Needed 50,000 times a year, this part closes the rear of a small servo motor, carries its floating rear bearing and holds the encoder board. The datum is its joint with the frame, rearward positive: a 54 H6 bore, four M3 tie bolts at (17, 26.8) and quarter turns, and a 2 mm dowel at (11, 27.5) standing 2.5 mm out. The frame is 60 mm square, its corners cut back to 20.2 mm from the centre lines so that the motor's four mounting screws can be reached from behind; the part must keep within that outline. The bearing, 12 x 28 x 8, lies from -3 to 5 mm, with a wave washer behind it that needs 1.5 mm and pushes with 50 N; the radial load is 163 N. A 12 mm rotating holder passes through the middle. The 43 mm board rests at 17.5 mm on three M2.5 screws on a 36 mm circle, at 10, 120 and 240 degrees. A cover, 46.7 mm inside beside the board, seals on a rear face at 4.5 mm with four M2.5 screws at (-17.2, 25.5) and quarter turns. The frame joint must be watertight.

The bearing and the encoder board need a common axis, so one casting carries both and their seats are turned. A380 die-casts the posts and thin walls at this volume.

The bearing seat is 28.01 mm in a 33 mm boss, free enough for the outer ring to slide. Its floor at 6.5 mm leaves the washer its 1.5 mm. The 13 mm hole clears the rotating holder by 0.5 mm all round.

Behind the plate stands a round wall, 46.2 mm outside, which fits inside the cover. Its 43.2 mm register centres the board, while three drafted posts support it and take the screws. The unequal angles let the board on one way only.

Toward the frame, a 53.97 mm spigot carries an O-ring groove. Tie bolts and cover screws lie outside the sealed diameter, so their holes can go right through the plate.

The model, in FreeCAD:

```python
"""Rear bracket."""

import FreeCAD as App
import Part
from FreeCAD import Vector
from math import cos, degrees, radians, sin, tan

SQUARE = 60
LEAD_IN, EDGE = 0.5, 0.3
ARM_HALF, ARM_R, RELIEF_R = 20.2, 1.3, 4.5
BRACKET_AT, BRACKET_T = 56.5, 4.5
TIE_SPOT = (17, 26.8)
M3_CLEAR = 3.4
M25 = 2.5
SPIGOT_D, SPIGOT_L, SPIGOT_BORE = 53.97, 3, 49.2
O_GROOVE_D = 52.4
O_GROOVE_W = 1.4
O_GROOVE_IN = 0.7
DOWEL_SPOT = (11, 27.5)
DOWEL_HOLE_D = 2.1
DOWEL_HOLE_DEPTH = 3
STOCK, DRAFT_OUT, DRAFT_IN, ROOT_R = 0.4, 2, 3.5, 0.6
POST_FOOT = (7.6, 6, 2)
REAR_BEARING, REAR_BEARING_AT = (12, 28, 8, 17.1), 53.5  # 6001-2Z/C3
HOUSING_FIT = 0.01
REAR_BOSS_D = 33
POCKET_FLOOR = 2
WAVE_ROOM = 1.5
REAR_SEAT_FLOOR = REAR_BEARING_AT + REAR_BEARING[2] + WAVE_ROOM - BRACKET_AT
REAR_BOSS_L, REAR_BOSS_ROOT, REAR_HOLE_D = 3.5, 4.5, 13
WELL_D, WELL_BORE, WELL_FLOOR, REGISTER_DEPTH, REGISTER_PLAY = 46.2, 41.4, 8.5, 1.2, 0.2
TAP_DEPTH, TAP_DRILL_DEPTH = 5.5, 6.3
ENCODER_AT = 74
ENCODER_D = 43
ENCODER_PCD = 36
ENCODER_ANGLES = (10, 120, 240)
COVER_SPOT = (-17.2, 25.5)

ORIGIN, X_AXIS, Z_AXIS = Vector(0, 0, 0), Vector(1, 0, 0), Vector(0, 0, 1)


def turned(point, angle):
    a = radians(angle)
    return (point[0] * cos(a) - point[1] * sin(a), point[0] * sin(a) + point[1] * cos(a))


def pattern(point, count):
    return [turned(point, k * 360 / count) for k in range(count)]


def lean(height, angle):
    return height * tan(radians(angle))


TIE_SPOTS, COVER_SPOTS = pattern(TIE_SPOT, 4), pattern(COVER_SPOT, 4)
ENCODER_SPOTS = [turned((ENCODER_PCD / 2, 0), angle) for angle in ENCODER_ANGLES]
PITCH = {M25: 0.45}


def outline(corners, z=0):
    """A wire through corners (x, y) or (x, y, radius)."""
    points = [Vector(c[0], c[1], z) for c in corners]
    runs = []
    for i, corner in enumerate(corners):
        p = points[i]
        if len(corner) == 3:
            radius = corner[2]
            a = (points[i - 1] - p).normalize()
            b = (points[(i + 1) % len(points)] - p).normalize()
            half = a.getAngle(b) / 2
            reach = radius / tan(half)
            middle = p + (a + b).normalize() * (radius / sin(half) - radius)
            runs.append((p + a * reach, middle, p + b * reach))
        else:
            runs.append((p,))
    edges = []
    for run, following in zip(runs, runs[1:] + runs[:1]):
        if len(run) == 3:
            edges.append(Part.Arc(*run).toShape())
        edges.append(Part.LineSegment(run[-1], following[0]).toShape())
    return Part.Wire(edges)


def revolved(corners):
    """A solid from a half section with corners (radius, z), revolved about z."""
    half_section = Part.Face(outline(corners)).rotated(ORIGIN, X_AXIS, 90)
    return half_section.revolve(ORIGIN, Z_AXIS, 360)


def drafted(section, start, height, angle):
    """A section drawn up from z = start with draft."""
    foot = outline(section(0), start)
    head = outline(section(lean(height, angle)), start + height)
    return Part.makeLoft([foot, head], True, True)


def inside_corners(solid):
    """The sharp edges at which the metal stands on three sides."""
    sides = [(face, face.Edges) for face in solid.Faces]
    found = []
    for edge in solid.Edges:
        middle = edge.valueAt((edge.FirstParameter + edge.LastParameter) / 2)
        normals = [face.normalAt(*face.Surface.parameter(middle))
                   for face, edges in sides if any(e.isSame(edge) for e in edges)]
        if len(normals) < 2:
            continue
        a, b = normals[:2]
        if degrees(a.getAngle(b)) > 15 and solid.isInside(middle + (a - b).normalize() * 0.05, 1e-6, False):
            found.append(edge)
    return found


def frame_corners(inset=0):
    """The frame's section: a square whose corners are relieved for the mounting screws."""
    far, near = SQUARE / 2 - inset, ARM_HALF - inset
    quarter = [(far, near, ARM_R - inset), (near, near, RELIEF_R + inset), (near, far, ARM_R - inset)]
    return [(*turned(c, 90 * k), c[2]) for k in range(4) for c in quarter]


def post_corners(inset=0):
    """The section of a post for the encoder board, on the x axis."""
    length, width, radius = POST_FOOT
    x, dx, dy = ENCODER_PCD / 2 + 1, length / 2 - inset, width / 2 - inset
    r = radius - inset
    return [(x - dx, -dy, r), (x + dx, -dy, r), (x + dx, dy, r), (x - dx, dy, r)]


def o_ring_groove(face, way):
    """Corners of a spigot that stands on a face: from its root, through the O-ring's groove, to its lead-in."""
    r, root = SPIGOT_D / 2, O_GROOVE_D / 2
    steps = [(r, 0), (r, O_GROOVE_IN), (root, O_GROOVE_IN), (root, O_GROOVE_IN + O_GROOVE_W), (r, O_GROOVE_IN + O_GROOVE_W), (r, SPIGOT_L - EDGE), (r - EDGE, SPIGOT_L)]
    return [(x, face + way * z) for x, z in steps]


def tapped_hole(d, depth=TAP_DEPTH, drilled=TAP_DRILL_DEPTH):
    """A blind tapped hole down from z = 0, with its drilled end."""
    core = (d - PITCH[d]) / 2
    return revolved([(0, 0), (d / 2, 0), (d / 2, -depth), (core, -depth), (core, -drilled), (0, -drilled - lean(core, 20))])


def blind_hole(d, depth, point=140):
    """A plain hole down from z = 0, with the drill's point."""
    return revolved([(0, 0), (d / 2, 0), (d / 2, -depth), (0, -depth - lean(d / 2, 90 - point / 2))])


BOARD_SEAT = ENCODER_AT - BRACKET_AT
WELL_TOP = BOARD_SEAT + REGISTER_DEPTH


def bracket_casting():
    """The rear bracket as it leaves the die, which parts at the plate's front face."""
    top, rim, nose, floor, back = WELL_TOP + STOCK, -SPIGOT_L - STOCK, -REAR_BOSS_L - STOCK, REAR_SEAT_FLOOR - STOCK, BRACKET_T + STOCK
    spigot, well = SPIGOT_D / 2 + STOCK, WELL_D / 2 + STOCK
    seat, hole = (d / 2 - STOCK / 2 for d in (REAR_BEARING[1], REAR_HOLE_D))
    plate = drafted(frame_corners, -STOCK, BRACKET_T + 2 * STOCK, DRAFT_OUT)
    plate = plate.cut(Part.makeCylinder(SPIGOT_BORE / 2 + 1, 4 * BRACKET_T, Vector(0, 0, -2 * BRACKET_T)))
    hub = revolved([
        (hole, floor), (seat - lean(floor - nose, DRAFT_IN), floor, 0.8), (seat, nose), (REAR_BOSS_D / 2, nose), (REAR_BOSS_D / 2 + lean(REAR_BOSS_ROOT - nose, DRAFT_OUT), REAR_BOSS_ROOT, 1),
        (SPIGOT_BORE / 2 - lean(POCKET_FLOOR - rim, DRAFT_IN), POCKET_FLOOR, 1), (SPIGOT_BORE / 2, rim), (spigot, rim), (spigot + lean(SPIGOT_L, DRAFT_IN), -STOCK), (spigot, back),
        (well + lean(top - back, DRAFT_OUT), back), (well, top), (WELL_BORE / 2, top), (WELL_BORE / 2 - lean(top - WELL_FLOOR, DRAFT_IN), WELL_FLOOR, 1),
        (hole - lean(WELL_FLOOR - floor, 2 * DRAFT_IN), WELL_FLOOR)])
    body = plate.fuse(hub).removeSplitter()
    # Three posts for the encoder board
    post = drafted(post_corners, WELL_FLOOR - 1, BOARD_SEAT + STOCK - WELL_FLOOR + 1, DRAFT_OUT)
    body = body.fuse([post.rotated(ORIGIN, Z_AXIS, angle) for angle in ENCODER_ANGLES]).removeSplitter()
    solid = body.Solids[0]
    return solid.makeFillet(ROOT_R, inside_corners(solid))


casting, board_thread, dowel_hole = bracket_casting(), tapped_hole(M25), blind_hole(DOWEL_HOLE_D, DOWEL_HOLE_DEPTH)
seat, hole, well, register = (REAR_BEARING[1] + HOUSING_FIT) / 2, REAR_HOLE_D / 2, WELL_D / 2, (ENCODER_D + REGISTER_PLAY) / 2

# Turned: bearing seat, spigot, faces, the cover's pilot and the board's register
part = casting.common(revolved([
    (hole, REAR_SEAT_FLOOR), (seat, REAR_SEAT_FLOOR), (seat, LEAD_IN - REAR_BOSS_L), (seat + LEAD_IN, -REAR_BOSS_L), (well, -REAR_BOSS_L), (well, -SPIGOT_L),
    *o_ring_groove(0, -1)[::-1], (SQUARE, 0), (SQUARE, BRACKET_T), (well, BRACKET_T), (well, WELL_TOP - LEAD_IN), (well - LEAD_IN, WELL_TOP),
    (register + EDGE, WELL_TOP), (register, WELL_TOP - EDGE), (register, BOARD_SEAT), (hole, BOARD_SEAT)]))

holes = [Part.makeCylinder(M3_CLEAR / 2, BRACKET_T + 2, Vector(x, y, -1)) for x, y in TIE_SPOTS]
holes += [Part.makeCylinder(M25 / 2, BRACKET_T + 2, Vector(x, y, -1)) for x, y in COVER_SPOTS]
holes += [board_thread.translated(Vector(x, y, BOARD_SEAT)) for x, y in ENCODER_SPOTS]
holes.append(dowel_hole.rotated(ORIGIN, X_AXIS, 180).translated(Vector(*DOWEL_SPOT, 0)))

result = part.cut(holes).removeSplitter()
Part.show(result)
```
